Disposable syringe tips snap into our dispenser from below, held by a hook on each side. Design the hook; we need 40,000 a year, two per handle. In mm: x from the tip's axis, y rearward, z above the handle's foot.

- Tip flange: 23.8 to 24.0 across, 4 thick, underside at z 6. It must spread the hooks as it enters.
- Pin: 2 mm, parallel to y, at x 10.9, z 28, between bosses 11.2 apart.
- Spring: 3.6 across, at z 38, from a case rib at x 6.7 out to x 12, with about 4.6 N. A rest at x 13.5 stops the hook when closed.
- Eject key: a wedge pushes the hook's front edge outward at z 12.8 to 15.4, moving the hook's lower end 2 mm.
- Case wall: about x 15.7 at the flange.

Dosing at 20 N and two seating springs of 8.5 N each press the flange down, so each hook carries 18.5 N. Use is at 15 to 40 °C.

Each hook must hold 18.5 N, yet give way to a rising flange and to the eject key. Both slide on it, so I mould it in acetal for low friction.

The nose catches a 24.0 mm flange by 1 mm and a 23.8 mm one by 0.9 mm. Its edge has the flange's own radius, moved 1 mm inward, so the whole nose comes free at once. It is 11 mm wide to steady the tip, and a ramp below it lets the flange push the hook aside.

The leg is 1.2 mm thick at the nose. The load acts 1.15 mm from its middle, which gives 18.5 × 1.15/(11 × 1.2²/6) = 8 MPa of bending. That is low for acetal. The pin stands almost straight above the load, so the load hardly turns the hook.

Above the pin, a tail carries the spring on a peg. The peg meets the case rib after 5.6°, before the nose reaches the wall. Front and back are alike, so one piece serves both sides.

The model, in build123d:

```python
"""Flange hook. The right one, about the tip's axis; the left is the same piece turned about z. Its wide, curved nose and long hub keep the tip from rocking."""

from math import cos, degrees, radians, sin, tan
from build123d import *

DRAFT = 0.6
CLOSE = 0.1
WALL = 1.8
SEAM = -9
CHART_Y = 2.8
WHEEL_Z = 156.5
WHEEL_T = 4
CAM_R = 7.3
BALL_D = 3.5
NOTCH_W = 5.5
NOTCH_FLANK = 27
STEP_END = 107
RACK_BACK = -11.4
DOSE_TRAVEL = 10
SHELF = (105, 106.5)
WEB_FRONT = -2.8
PAWL_Y = -7.5
PAWL_ARM = 9.9
BITE = 0.3
PAWL_BACK = -0.5
PAWL_SEAT = -5.5
PIN_D = 2
COVER_T = 1.2
ROCK = 1.8
RETURN_TOP = 129
BIAS_Z = (139.5, 150)
BRAKE_D = 3
BRAKE_FLOOR = -3.9
CLICK_ROOM = 7.2
GUIDE = (5.5, 6.7)
HOOK_X = 10.9
HOOK_Z = 28
HOOK_W = 11
CATCH = 1
HOOK_SWING = 5.6
TAIL_X = (12, 13.5)
TAIL_Z = 38
TAIL_W = 5
ABUTMENT_T = 2
PUSH_SEAT = 22.5
FLANGE_D = 24
FLANGE_Z = (6, 10)


def swung(point, about, angle):
    """A (y, z) point, turned about another so that what lies above that one comes forward."""
    return tuple(Vector(about) + (Vector(point) - Vector(about)).rotate(Axis.Z, angle))[:2]


WHEEL_BACK = SEAM + WHEEL_T / 2
HEAD_BACK = CHART_Y - WALL
SEAT_TOP = FLANGE_Z[1] + ABUTMENT_T
NOTCH_DEPTH = NOTCH_W / 2 * tan(radians(NOTCH_FLANK))
BALL_Y = WHEEL_BACK - NOTCH_DEPTH + BALL_D / 2 / cos(radians(NOTCH_FLANK))
COVER_PIVOT = (WHEEL_BACK - 1, WHEEL_Z - CAM_R)
COVER_BACK = RACK_BACK + COVER_T
PAWL_Z, BEAK_Y = STEP_END + DOSE_TRAVEL + PAWL_ARM, RACK_BACK - CLOSE - BITE
PAWL_LIFT = degrees((swung((COVER_BACK + 0.05, PAWL_Z - PAWL_ARM), COVER_PIVOT, -ROCK)[0] - BEAK_Y) / PAWL_ARM)
PAWL_SPRING_Y = PAWL_Y + swung((PAWL_BACK, PAWL_SEAT), (0, 0), PAWL_LIFT)[0]
BRAKE_X = GUIDE[0] - 0.02 - BRAKE_D
FITTED = {"Return spring": RETURN_TOP - SHELF[1], "Pawl spring": WEB_FRONT - PAWL_SPRING_Y, "Detent spring": HEAD_BACK - BALL_Y - 1.1, "Cover spring": BIAS_Z[1] - BIAS_Z[0],
          "Click spring": CLICK_ROOM, "Brake spring": BRAKE_X - BRAKE_FLOOR, "Hook spring": TAIL_X[0] - GUIDE[1], "Abutment spring": PUSH_SEAT - SEAT_TOP}

r, seat, nose, (tail_in, tail_out) = FLANGE_D / 2 + 0.05, FLANGE_Z[0] - 0.04, FLANGE_D / 2 - CATCH, TAIL_X
with BuildPart() as hook:
    with BuildSketch(Plane.XZ):
        Polygon((r, seat), (nose, seat), (nose, seat - 0.7), (r + 0.4, seat - 3), (r + 0.95, seat - 3), (r + 1.2, seat), (r + 1.6, seat + 8), (r + 1.6, HOOK_Z), (r, HOOK_Z), align=None)
    revolve(axis=Axis((-CATCH, 0, 0), (0, 0, 1)))  # so the whole nose leaves the flange at once
    with Locations((HOOK_X, 0, 0)):
        Box(HOOK_X, HOOK_W, 100, mode=Mode.INTERSECT)
    with BuildSketch(Plane.XZ):
        Polygon((r + 0.2, HOOK_Z - 5.5), (r + 0.3, HOOK_Z), (HOOK_X - 1.4, HOOK_Z - 1.7), align=None)
        with Locations((HOOK_X, HOOK_Z)):
            Circle(PIN_D / 2 + 1.3)
    extrude(amount=HOOK_W / 2, both=True, taper=DRAFT)
    with BuildSketch(Plane.XZ):
        Polygon((HOOK_X - 1, HOOK_Z), (tail_out - 0.1, HOOK_Z - 1), (tail_out, TAIL_Z - 2), (tail_out, TAIL_Z + 2), (tail_in, TAIL_Z + 2), (tail_in, TAIL_Z - 2), align=None)
    extrude(amount=TAIL_W / 2, both=True, taper=DRAFT)
    with Locations(Plane((tail_in + 0.5, 0, TAIL_Z), z_dir=(-1, 0, 0))):  # carries the spring, and stops the hook when open
        Cone(1.15, 0.95, FITTED["Hook spring"] + 0.5 - (TAIL_Z - HOOK_Z) * sin(radians(HOOK_SWING)) - 0.07, align=(Align.CENTER, Align.CENTER, Align.MIN))
    with Locations((HOOK_X, 0, HOOK_Z)):
        Cylinder(PIN_D / 2 + 0.04, HOOK_W, rotation=(90, 0, 0), mode=Mode.SUBTRACT)

result = hook.part
```
